The top edge of the robot's body shells is raw and has a seam on each side. We need something that covers it, ties the shells to the frame and carries a ring-shaped window above. People push the robot just here, with up to 200 N level.

All sizes are from the robot's axis and the floor. The shells end at 1,130, outside radius 312. Inside them stand six blocks, bonded to the shells, with their tops at 1,131. Through each goes an M5 screw to the frame, on a radius of 295, at 0, 72, 108, 180, 252 and 288 degrees from the front. The window stands on your part at 1,134; its foot has an outside radius of 305 and is 2.5 thick. The screws' heads should disappear under it. A ring of displays inside reaches out to 238. We build 20 robots a year.

From 1,131 to 1,134 there are 3 mm, which is the wall of a vacuum-formed ABS part. A ring of this size needs only a simple tool, and 20 a year suit that.

The section is an angle. The flat part runs from a radius of 274 to 316.5: it lies on the six blocks and gives the window its seat. The outer edge turns down by 16 mm and hides the shells' raw edges, with about 1.5 mm of room round them for their scatter. It flares slightly, so the part leaves its tool, and its corner is rounded by 4.5 mm.

The six holes are 5.5. An M5 button head reaches to a radius of about 300, and the window's inner face starts at 302, so the heads vanish inside it.

If one hole had to take the whole 200 N, its edge would see 200 / (5 x 3) = 13 N/mm², which ABS stands. The inner edge stays 36 mm clear of the displays.

The model, in build123d:

```python
"""Head rim."""

import math
from functools import cache
from build123d import *

BARREL = [(100, 371, 418, 2.45), (230, 373, 418, 2.42), (360, 365, 415, 2.33), (490, 343, 394, 2.21), (620, 325, 365, 2.1),
          (750, 319, 343, 2.05), (880, 317, 329, 2.03), (1010, 314, 317, 2), (1140, 312, 312, 2), (1270, 312, 312, 2)]
WALL = 3.0                      # barrel, as formed
SEAM_DRAFT = 1.5                # degrees, where the halves meet
BOND = 0.05                     # adhesive line
RIM_R, RIM_Z, RIM_H, RIM_BORE, RIM_WALL = 316.5, 1134, 16, 274, 3.0
LUG_H = 20
LUG_REACH = 14
CHASSIS_Z, CHASSIS_T = 100, 8
BASE = CHASSIS_Z + CHASSIS_T
POST_L = 1000
SHEET = 3
HEAD_Z = BASE + POST_L + SHEET
CUT = Mode.SUBTRACT


def at(point, z=(0, 0, 1), x=None):
    """A place from its origin and its z axis; x lies level unless it is given."""
    z = Vector(z).normalized()
    level = Vector(0, 0, 1).cross(z)
    return Plane(Vector(point), x or (level if level.length > 1e-6 else (1, 0, 0)), z).location


def spot(place, x=0, y=0, z=0):
    return (place * Pos(x, y, z)).position


def way(place, x=0, y=0, z=1):
    return spot(place, x, y, z) - place.position


def outward(azimuth):
    """Level direction, in degrees from straight ahead toward the left side."""
    return Vector(0, -1, 0).rotate(Axis.Z, azimuth)


def cut_holes(table, depth=60):
    """Through holes in the part being built, from {diameter: places}."""
    for d, places in table.items():
        with Locations(*places):
            Cylinder(d / 2, depth, mode=CUT)


def rounded(corners):
    """A face from corners (x, y, radius)."""
    points, edges, ends = [Vector(c[0], c[1]) for c in corners], [], []
    for k, p in enumerate(points):
        r = corners[k][2] if len(corners[k]) > 2 else 0
        a, b = (points[k - 1] - p).normalized(), (points[(k + 1) % len(points)] - p).normalized()
        half = math.radians(a.get_angle(b)) / 2
        ends.append((p + a * (r / math.tan(half)), p + (a + b).normalized() * (r / math.sin(half) - r), p + b * (r / math.tan(half))) if r else (p,))
    for k, end in enumerate(ends):
        if (end[0] - ends[k - 1][-1]).length > 1e-6:
            edges.append(Edge.make_line(ends[k - 1][-1], end[0]))
        if len(end) > 1:
            edges.append(Edge.make_three_point_arc(*end))
    face = Face(Wire(edges))
    return face if face.normal_at().Z > 0 else -face


def shifted(line, by):
    """An open line of corners (x, y, radius), moved to its right."""
    points, out = [Vector(c[0], c[1]) for c in line], []
    normals = [(b - a).normalized().cross(Vector(0, 0, 1)) for a, b in zip(points, points[1:])]
    for k, p in enumerate(points):
        m, n = normals[max(k - 1, 0)], normals[min(k, len(normals) - 1)]
        q = p + (m + n) * (by / (1 + m.dot(n)))
        out.append((q.X, q.Y, line[k][2] and line[k][2] + math.copysign(1, m.cross(n).Z) * by))
    return out


def turned(corners):
    """A solid of revolution about z from corners (radius, height, corner radius)."""
    with BuildPart() as body:
        with BuildSketch(Plane.XZ):
            add(rounded(corners))
        revolve(axis=Axis.Z)
    return body.part


def crown(line, inset=0):
    """The round body under a line that runs from the axis outward and down; with inset, the room inside its wall."""
    line = shifted(line, inset)
    return turned([*line, (0, line[-1][1])])


def oval(a, b, n, azimuth):
    d = outward(azimuth)
    return d * (abs(d.X / a) ** n + abs(d.Y / b) ** n) ** (-1 / n)


def half_oval(z, a, b, n, da, db, run_out=15, draft=SEAM_DRAFT):
    """The front half of a level section, da and db inside its line, run out with draft past the middle."""
    bulge = 2 ** (0.5 - 1 / n)
    a, b, n = a - da, b - db, 1 / (0.5 - math.log2(((a + b) * bulge - da - db) / (a + b - da - db)))
    steps = [0, *range(2, 17), 18] if draft else list(range(19))
    points = [oval(a, b, n, k * 10 - 90) + Vector(0, 0, z) for k in steps]
    ends = [Vector(math.tan(math.radians(draft)), s) * a * math.pi / 18 for s in (-1, 1)]
    bow = Edge.make_spline(points, ends, parameters=steps, scale=False)
    back = [points[-1], Vector(a + 1, run_out, z), Vector(-a - 1, run_out, z), points[0]]
    return Wire([bow, *(Edge.make_line(p, q) for p, q in zip(back, back[1:]))])


@cache
def barrel(inset=0, rear=False):
    """The front or rear half of the body, so far inside its skin."""
    if rear:
        return barrel(inset).rotate(Axis.Z, 180)
    sections = []
    for k, (z, a, b, n) in enumerate(BARREL):
        low, high = BARREL[max(k - 1, 0)], BARREL[min(k + 1, len(BARREL) - 1)]
        da, db = (inset * math.hypot(1, (high[i] - low[i]) / (high[0] - low[0])) for i in (1, 2))
        sections.append(half_oval(z, a, b, n, da, db))
    return Solid.make_loft(sections)


@cache
def skin_face(inset, rear):
    return barrel(inset, rear).faces().sort_by(SortBy.AREA)[-1]


def on_skin(start, along, inset=0):
    """The place where a line from inside meets the skin, its z axis pointing out."""
    axis = Axis(start, along)
    hits = [h for rear in (False, True) for h in skin_face(inset, rear).find_intersection_points(axis)]
    point, normal = max(hits, key=lambda h: h[0].dot(axis.direction))
    return at(point, normal * math.copysign(1, normal.dot(axis.direction)))


def rim_body(inset=0):
    return crown([(0, RIM_Z, 0), (RIM_R, RIM_Z, 4.5), (RIM_R + 5, RIM_Z - 100, 0)], inset)


def lug_place(start, along, z):
    """A lug that stands at this height against the barrel's inner face; its y axis points inward."""
    wall = min((on_skin(Vector(start) + Vector(0, 0, z + h), along, WALL) for h in (0, LUG_H)), key=lambda p: p.position.dot(along))
    return at((wall.position.X, wall.position.Y, z), x=way(wall, 1, 0, 0)) * Pos(0, LUG_REACH + BOND)


HALF_TURNS = [Rot(0, 0, 0), Rot(0, 0, 180)]
HEAD_LUGS = [lug_place((0, 0, 0), outward(azimuth), HEAD_Z) for azimuth in (-72, 0, 72)]


def all_round(places):
    return [turn * place for turn in HALF_TURNS for place in places]


with BuildPart() as rim:
    add(rim_body())
    add(rim_body(RIM_WALL), mode=CUT)
    split(bisect_by=Plane.XY.offset(RIM_Z - RIM_H))
    cut_holes({2 * RIM_BORE: [(0, 0, RIM_Z)], 5.5: all_round(HEAD_LUGS)})

result = rim.part
```
